Design the shaft that carries a fishing reel's spool and drives it from the crank gears. Positions run leftward from the inner face of the right-hand 608 bearing (8 mm bore, 7 mm wide), which lies to the right of that datum. A 43-tooth gear, module 1, profile shift -0.4, on 27 mm centres, spans 3.1 to 9.1 mm and must turn the shaft 3.9 times per turn. A second pinion, bored 10, spans 10.3 to 22.8 and is held by a 3 mm cross pin at 19.5. Disc springs bored 10.2 follow to 32.1, then a 10 mm bore bearing from 32.6 to 38.6. Two more 608s span 91.8 to 98.8 and 121.8 to 128.8. Between them, from 106.3 to 121.3, a disc with a bore of 8.04 mm and 6.04 across flats is driven. The shaft slides 1.0 mm right and 1.9 mm left under up to 970 N of thrust, and carries up to 6.6 N m and 310 N of line pull. It runs greased and enclosed; 4,000 a year.

A ratio of 3.9 to 43 teeth means 11 teeth on the shaft. Their root is 9.3 mm across, so no separate pinion could be bored for a 10 mm shaft: I cut the teeth in the shaft itself. A shift of +0.4 avoids undercut. The toothed length outreaches the gear at both ends of the shaft's travel, and its left face takes the springs' thrust from the second pinion.

The shaft is 420, turned, hobbed and hardened, with ground journals. It is 9.97 mm thick from the pinions to past the 10 mm bearing, then tapers to 7.97 mm. At 8 mm throughout, bending stress at the gears would nearly double. A neck 9.2 mm across and 4 mm long lets the hob run out, hidden under the second pinion.

The flats are 5.98 mm across and reach far enough that 0.6 mm of them still shows beyond the disc at full left travel.

The part in FreeCAD (millimetres):

```python
"""Main shaft, along z, which points right. The brief's datum is at z = 15.8: its position p lies at z = 15.8 - p."""

from math import acos, cos, degrees, pi, radians, sin, tan
import FreeCAD as App
import Part
from FreeCAD import Vector


def polar(r, angle):
    return Vector(r * cos(radians(angle)), r * sin(radians(angle)), 0)


SHAFT_D = 8
BEARING_W = 7
PIN_D = 3
THICK_D = 10
TAPER_Z = (-66, -62)
HOB_RELIEF = 9.2, 4  # diameter and length of a neck under the low pinion, where the hob runs out
JOURNAL_R = SHAFT_D / 2 - 0.015
THICK_R = THICK_D / 2 - 0.015
LEFT_BEARING, RIGHT_BEARING = -113, 15.8
DISC_Z = (-93.5, -90.5)
SHAFT_FLATS, FLATS_END, PINION_PIN_Z = 6, DISC_Z[1] + 2.5, -3.7  # the flats drive the drag disc, and slide in it
MODULE = 1
HIGH = (11, 43)
SHIFT = 0.4
BACKLASH = 0.06
HIGH_PINION_Z = (5.5, RIGHT_BEARING)
RELIEF_Z = HIGH_PINION_Z[0] - HOB_RELIEF[1]
LEFT_CHAMFER, RIGHT_CHAMFER = 0.5, 0.4
LEFT_END, RIGHT_END = LEFT_BEARING + 1.5, RIGHT_BEARING + BEARING_W - 0.2


def tip_r(teeth, shift=0, module=MODULE):
    return module * (teeth / 2 + 1 + shift)


MAIN_SHAFT = [(0, LEFT_END), (JOURNAL_R - LEFT_CHAMFER, LEFT_END), (JOURNAL_R, LEFT_END + LEFT_CHAMFER),
              (JOURNAL_R, TAPER_Z[0]), (THICK_R, TAPER_Z[1]),
              (THICK_R, RELIEF_Z), (HOB_RELIEF[0] / 2, RELIEF_Z), (HOB_RELIEF[0] / 2, HIGH_PINION_Z[0]),
              (tip_r(HIGH[0], SHIFT), HIGH_PINION_Z[0]), (tip_r(HIGH[0], SHIFT), RIGHT_BEARING - 0.6), (5.5, RIGHT_BEARING - 0.6), (5.5, RIGHT_BEARING),
              (JOURNAL_R, RIGHT_BEARING), (JOURNAL_R, RIGHT_END - RIGHT_CHAMFER),
              (JOURNAL_R - RIGHT_CHAMFER, RIGHT_END), (0, RIGHT_END)]


def flats(across, levels):
    height = levels[1] - levels[0]
    return [Part.makeBox(40, 20, height, Vector(-20, y, levels[0])) for y in (across / 2, -across / 2 - 20)]


def cut_teeth(body, teeth, levels, shift=0, module=MODULE):
    """Involute gaps at 20 degrees, with a tooth on +x."""
    tip, pressure = tip_r(teeth, shift, module), radians(20)
    base, root = module * teeth / 2 * cos(pressure), tip - 2.25 * module
    thick = (pi / 2 + 2 * shift * tan(pressure) - BACKLASH / module) / teeth + tan(pressure) - pressure
    low, top = max(base, root + 0.3 * module), tip + 0.1
    flank = [(r, 180 / teeth - degrees(thick - tan(acos(base / r)) + acos(base / r))) for r in (low, (low + top) / 2, top)]
    left, right = [[polar(r, side * a) for r, a in flank] for side in (1, -1)]
    outside = Part.makePolygon([left[2], Vector(top + 1, 0, 0), right[2]])
    bottom = Part.makePolygon([right[0], polar(root, -flank[0][1] * 0.7), polar(root, flank[0][1] * 0.7), left[0]])
    outline = Part.Wire([
        Part.Arc(*left).toShape(),
        *outside.Edges,
        Part.Arc(right[2], right[1], right[0]).toShape(),
        *bottom.Edges,
    ])
    gap = Part.Face(outline).extrude(Vector(0, 0, levels[1] - levels[0]))
    gap.translate(Vector(0, 0, levels[0]))
    for k in range(teeth):
        body = body.cut(gap.rotated(Vector(0, 0, 0), Vector(0, 0, 1), (k + 0.5) * 360 / teeth))
    return body


profile = Part.makePolygon([Vector(r, 0, z) for r, z in MAIN_SHAFT + MAIN_SHAFT[:1]])
shaft = Part.Face(profile).revolve(Vector(0, 0, 0), Vector(0, 0, 1), 360)
shaft = cut_teeth(shaft, HIGH[0], HIGH_PINION_Z, SHIFT)
for flat in flats(SHAFT_FLATS - 0.02, (LEFT_BEARING, FLATS_END)):
    shaft = shaft.cut(flat)
pin_hole = Part.makeCylinder(PIN_D / 2, 2 * SHAFT_D, Vector(-SHAFT_D, 0, PINION_PIN_Z), Vector(1, 0, 0))

result = shaft.cut(pin_hole).removeSplitter()
Part.show(result)
```
